This rail carries the front ends of nine conveyor rollers. Datums are its mid-length, front face and underside. It rests on two beams at ±615 mm, with M8 bolts from below, 30 mm back. Fixed roller axles meet it 70 mm up at 158.75 mm pitch, each held by an M10 bolt from the front. The rollers' full diameter begins 62 mm back, with its top at 114 mm; 56 mm necks reach forward of it. Sensor posts, M12, stand at ±555 and ±672 mm, 25 mm back. M8 bolts hold a scanner at ±100 mm, 30 mm back, and guides at ±317.5 mm, 30 mm up. M6 cable clips sit at −185 and +70 mm, 42 mm up. Half of a 1,200 kg pallet, at least 800 mm long, rests on it. Forty a year.

Half the pallet is 5.9 kN. Spread over 800 mm between supports 1,230 mm apart, it bends the rail with 1.2 kN m. A channel of 4 mm S235, 108 mm high and 55 mm deep, keeps that to about 50 MPa.

The height stays 6 mm below the roller tops, so pallets clear it. The upper lip passes over the roller necks with 6 mm to spare and stops 7 mm short of their full diameter. Each sensor post passes through both flanges: nuts clamp it to the upper one, and the 13.5 mm hole in the lower one only limits its sway, with 0.75 mm of play all round. The rail is 1,380 mm long, which takes in the outer posts.

All holes are laser-cut in the flat, so the axle pitch doesn't depend on the bends. Clinch nuts give 4 mm sheet full threads. Two bends finish it.

The part in build123d (millimetres):

```python
"""Front deck rail. Its front face lies on y = -670 and y runs back from there; its underside lies on z = 0."""

from collections import namedtuple
from functools import cache
from build123d import *

Y = Vector(0, 1, 0)
Z = Vector(0, 0, 1)
BOTH = (-1, 1)
UP = (Align.CENTER, Align.CENTER, Align.MIN)
PITCH = {3: 0.5, 4: 0.7, 5: 0.8, 6: 1, 8: 1.25, 10: 1.5, 12: 1.75, 16: 2}  # ISO 261, coarse
CLEAR = {3: 3.2, 5: 5.5, 6: 6.6, 8: 9, 10: 11, 12: 13.5}  # ISO 273
CLINCH_HOLE = {3: 4.2, 5: 6.4, 6: 8.7, 8: 10.5}  # for self-clinching nuts and standoffs in sheet
Bore = namedtuple("Bore", "at out d depth tapped blind sink", defaults=(False, False, 0))


def clinched(at, out, d, t):
    """The nut's body stands on the side that out points to."""
    return Bore(at, out, CLINCH_HOLE[d], t)


POST_X = 615
DECK_BOLT_Y = 640
CHAIN_PITCH = 15.875
LOOP_SPAN = 10
ROLLERS = 9
ROLLER_PITCH = LOOP_SPAN * CHAIN_PITCH
ROLLER_Z = 70
ROLLER_X = [(k - ROLLERS // 2) * ROLLER_PITCH for k in range(ROLLERS)]
DECK_L = 1380
DECK_T = 4
DECK_FRONT = -670
FRONT_RAIL_H, FRONT_RAIL_W = 108, 55
LANE_BOLT_Z = 30
LANE_ROLLERS = (2, 6)
SCANNER_BOLT_X = 100
CELL_X = (555, 672)
CELL_Y = -645
DUCT_Z = 20
DUCT_CLIP_X = (-185, 70)
DUCT_SHIFT = 22
FRONT_RAIL_HOLES = ([clinched((ROLLER_X[k], DECK_FRONT + DECK_T, LANE_BOLT_Z), Y, 8, DECK_T) for k in LANE_ROLLERS]
                    + [clinched((a * x, -DECK_BOLT_Y, DECK_T), Z, 8, DECK_T) for a in BOTH for x in (SCANNER_BOLT_X, POST_X)]
                    + [clinched((x, DECK_FRONT + DECK_T, DUCT_Z + DUCT_SHIFT), Y, 6, DECK_T) for x in DUCT_CLIP_X])


def seat(at, out=Z, along=None):
    """The place whose z points along out and whose x lies along along."""
    return Plane(origin=at, z_dir=out, x_dir=along).location


def pierce(points, out, d, depth):
    """Plain holes whose mouths face out."""
    with Locations(*[seat(at, -out) for at in points]):
        Cylinder(d / 2, depth, align=UP, mode=Mode.SUBTRACT)


def drilled_depth(hole):
    """How deep the drill's full diameter goes: past a blind thread by three pitches."""
    return hole.depth + (3 * PITCH[hole.d] if hole.tapped and hole.blind else 0)


def drill(holes):
    for hole in holes:
        core, deep = (hole.d - PITCH[hole.d] if hole.tapped else hole.d) / 2, drilled_depth(hole)
        rim = [(hole.sink / 2, 0), (hole.d / 2, (hole.sink - hole.d) / 2)] if hole.sink else [(hole.d / 2, 0)]
        wall = [(hole.d / 2, hole.depth)] + ([(core, hole.depth), (core, deep)] if deep > hole.depth else [])
        with Locations(seat(hole.at, -hole.out)):
            add(revolved([(0, 0), *rim, *wall, (0, deep + 0.6 * core * hole.blind)]), mode=Mode.SUBTRACT)


def revolved(profile):
    """The body of revolution about z of the points (radius, z)."""
    with BuildPart(mode=Mode.PRIVATE) as body:
        with BuildSketch(Plane.XZ):
            Polygon(*profile, align=None)
        revolve(axis=Axis.Z)
    return body.part


def folded(plane, points, t, radius=None):
    """The section of a sheet of thickness t whose middle runs through the points, bent to an inside radius."""
    line, radius = [Vector(*p) for p in points], radius or t
    ways = [(b - a).normalized() for a, b in zip(line, line[1:])]
    normals = [Z.cross(way) for way in ways]
    mitres = [normals[0], *((a + b) / (1 + a.dot(b)) for a, b in zip(normals, normals[1:])), normals[-1]]
    left, right = ([p + m * (side * t / 2) for p, m in zip(line, mitres)] for side in (1, -1))
    with BuildSketch(plane, mode=Mode.PRIVATE) as section:
        Polygon(*right, *reversed(left), align=None)
        for k in range(1, len(line) - 1):
            inner, outer = (left[k], right[k]) if ways[k - 1].cross(ways[k]).Z > 0 else (right[k], left[k])
            fillet(section.vertices().sort_by_distance(inner)[0], radius)
            fillet(section.vertices().sort_by_distance(outer)[0], radius + t)
    return section.sketch


@cache
def make_front_deck_rail():
    t, web, lip = DECK_T, DECK_FRONT + DECK_T / 2, DECK_FRONT + FRONT_RAIL_W
    with BuildPart() as rail:
        extrude(folded(Plane.YZ, [(lip, t / 2), (web, t / 2), (web, FRONT_RAIL_H - t / 2), (lip, FRONT_RAIL_H - t / 2)], t), DECK_L / 2, both=True)
        pierce([(x, DECK_FRONT, ROLLER_Z) for x in ROLLER_X], -Y, CLEAR[10], t)
        pierce([(a * x, CELL_Y, 0) for a in BOTH for x in CELL_X], -Z, CLEAR[12], FRONT_RAIL_H)
        drill(FRONT_RAIL_HOLES)
    return rail.part


result = make_front_deck_rail()
```
